A 34 × 32 × 1.6 mm control board rides on the arm of a drone's camera gimbal and needs a housing that holds it and keeps off rain and fingers, 200 a year. The housing closes against a flat 5 mm metal plate, 48 mm wide; from the middle of that seat, screws of 2.2 mm come through the plate at x = ±20.5 mm and reach 8 mm in, and the board has holes at (13.5, 12.5) and (-13.5, -12.5). The board must lie 2.6 mm clear of the plate with at least 9 mm over its middle for plugs, and a 3 mm lead already fitted with its plug arrives from above at x = -14.5, its centre 5.3 mm off the plate.

The board hangs inside the cover, so that both go on as one unit. Two posts from the roof meet it 4.2 mm above the seat. With 1.6 mm of board, that leaves the 2.6 mm gap.

The box is 48 × 38 mm, or 53 mm over two small side lugs, and 16 mm deep with 1.5 mm walls, which gives 10.3 mm over the middle of the board. Sloping facets cut away the depth at the sides, where the plugs do not need it.

Two bosses stand against the side walls for the screws from behind. Their holes are 8.5 mm deep for 8 mm of screw, so no head shows outside.

The lead cannot be threaded through a hole with its plug on. It lies in a 3.2 mm notch that is open at the seat. The lead alone would not keep off rain: under it the notch would stay open, 3.2 mm wide and 3.8 mm high, in the top wall and right above the board's edge. So when the cover goes on, the notch is filled round the lead with neutral-cure silicone, through the full 1.5 mm of wall, and a bead of it is laid on the rim along the top and both sides; the bottom edge stays dry, so that water can drain. The silicone cures for a day before the drone goes out in rain, and is cut and renewed whenever the cover comes off.

Posts, bosses and facets come out of nylon powder together, without a tool.

CAD program (FreeCAD, mm):

```python
"""Controller cover. The faceted box on the pan arm; it is open at z = 0."""

import math

import FreeCAD as App
import Part
from FreeCAD import Vector


def both_sides(half):
    """An outline that is symmetric about x = 0, from its right half."""
    return half + [(-x, y) for x, y in reversed(half)]


def prism(outline, length):
    """A solid from an outline in x and z, centred on y = 0."""
    points = [Vector(x, -length / 2, z) for x, z in outline]
    face = Part.Face(Part.makePolygon(points + points[:1]))
    return face.extrude(Vector(0, length, 0))


BOARD_T = 1.6
LEAD_D = 3
COVER_W = 48
COVER_H = 38
COVER_DEEP = 16
COVER_FACET = 11
BOX_WALL = 1.5
COVER_SCREWS, COVER_LUG, COVER_WAY = [(20.5, 0), (-20.5, 0)], (2.5, 20, 7), (-14.5, 5.3)  # the lead lies in a notch of the top wall
CONTROL_SCREWS = [(13.5, 12.5), (-13.5, -12.5)]
CONTROL_GAP = 2.6

plan = both_sides([(COVER_W / 2, 0), (COVER_W / 2, COVER_DEEP - 6), (COVER_FACET, COVER_DEEP)])

# the inside keeps BOX_WALL square to each wall, the facets too
slope = math.atan2(6, COVER_W / 2 - COVER_FACET)
inside = both_sides([
    (COVER_W / 2 - BOX_WALL, 0),
    (COVER_W / 2 - BOX_WALL, COVER_DEEP - 6 - BOX_WALL * math.tan((math.pi / 2 - slope) / 2)),
    (COVER_FACET - BOX_WALL * math.tan(slope / 2), COVER_DEEP - BOX_WALL),
])
cover = prism(plan, COVER_H).cut(prism(inside, COVER_H - 2 * BOX_WALL))

lugs = [
    Part.makeBox(*COVER_LUG, Vector(x, -COVER_LUG[1] / 2, 0))
    for x in (COVER_W / 2, -COVER_W / 2 - COVER_LUG[0])
]
cover = cover.multiFuse(lugs).removeSplitter()
corners = [
    e for e in cover.Edges
    if abs(e.CenterOfMass.x) > COVER_W / 2 + 1 and e.BoundBox.ZLength > 1
]
cover = cover.makeChamfer(2, corners)

posts = [Part.makeCylinder(2.6, COVER_DEEP - 6, Vector(x, y, 0)) for x, y in COVER_SCREWS]
holes = [Part.makeCylinder(0.9, 8.5, Vector(x, y, 0)) for x, y in COVER_SCREWS]
for x, y in CONTROL_SCREWS:
    foot = Vector(x, y, CONTROL_GAP + BOARD_T)
    posts.append(Part.makeCylinder(2.3, 9.3, foot))
    holes.append(Part.makeCylinder(0.9, 7, foot))
cover = cover.multiFuse(posts).removeSplitter()
for hole in holes:
    cover = cover.cut(hole)

# way for the lead, filled round it with silicone when the cover goes on
way_x, way_z = COVER_WAY
way_r = (LEAD_D + 0.2) / 2
y = COVER_H / 2
a = Vector(way_x - way_r, y, 0)
b = Vector(way_x - way_r, y, way_z)
c = Vector(way_x + way_r, y, way_z)
d = Vector(way_x + way_r, y, 0)
way = Part.Wire([
    Part.LineSegment(a, b).toShape(),
    Part.Arc(b, Vector(way_x, y, way_z + way_r), c).toShape(),
    Part.LineSegment(c, d).toShape(),
    Part.LineSegment(d, a).toShape(),
])
cover = cover.cut(Part.Face(way).extrude(Vector(0, -BOX_WALL, 0)))

result = cover.removeSplitter()
Part.show(result)
```
